On top of a robot's bridge, two cable looms come up through openings and turn outward, one left and one right, into cable chains. They lie bare there, under moving heads. Please cover them.

Datum: the bridge's top face, midway between the chains and on their centre line; x along, y to the rear. The openings run from x 45 to 99 on each side and from y -16 to 16. The chains' end links start at x ±100 and are 40 mm wide and 20 mm high. The bridge's top ends at y 23.5. In front, a stop block begins at y -48. M3 threads are ready at x ±75, y -32. The heads' brackets pass 25 mm above the face.

The cover carries no load, but it must come off without disturbing the looms. One per machine, 300 a year, indoors.

Height is the tight limit: the chains' links stand 20 mm high and the brackets pass at 25 mm. A sheet cover 22 mm high leaves 3 mm under the brackets and 21 mm inside. I bend it from 1 mm DC01 and powder coat it black.

It is a tunnel 46 mm wide and 198 mm long. That spans both openings and ends 1 mm short of each chain link, so the looms leave through the open ends straight into the chains.

Behind the tunnel only 0.5 mm of the bridge's top is left, with no room for a screw. The rear wall therefore just stands on the face, and a single 14 mm flange in front takes both screws. The flange ends at y -37, 11 mm from the stop block.

With the heads moved outward and the two screws out, the hood lifts off; nothing is tied to it.

The part in CadQuery (millimetres):

```python
"""Entry hood."""

import cadquery as cq

CLEAR = {3: 3.4, 4: 4.5, 5: 5.5, 6: 6.6, 8: 9.0}
THIN = 1
BEND = 1  # inside bend radius
CHAIN_W = 40
CHAIN_H = 20
ENTRY_HOOD_L = 198
ENTRY_HOOD_SCREWS = [(x, -32) for x in (-75, 75)]

half, top = CHAIN_W / 2 + 3, CHAIN_H + 2
outer = BEND + THIN

# Folded sheet, drawn as its cross-section
hood = (
    cq.Workplane("YZ")
    .moveTo(half, 0)
    .lineTo(half, top - outer)
    .tangentArcPoint((-outer, outer))
    .lineTo(-half + outer, top)
    .tangentArcPoint((-outer, -outer))
    .lineTo(-half, THIN + BEND)
    .tangentArcPoint((-BEND, -BEND))
    .lineTo(-half - 14, THIN)
    .lineTo(-half - 14, 0)
    .lineTo(-half - BEND, 0)
    .tangentArcPoint((outer, outer))
    .lineTo(-half + THIN, top - outer)
    .tangentArcPoint((BEND, BEND))
    .lineTo(half - outer, top - THIN)
    .tangentArcPoint((BEND, -BEND))
    .lineTo(half - THIN, 0)
    .close()
    .extrude(ENTRY_HOOD_L / 2, both=True)
)

# Screw holes in the flange
screws = cq.Workplane("XY").pushPoints(ENTRY_HOOD_SCREWS).circle(CLEAR[3] / 2).extrude(THIN)

result = hood.cut(screws)
```
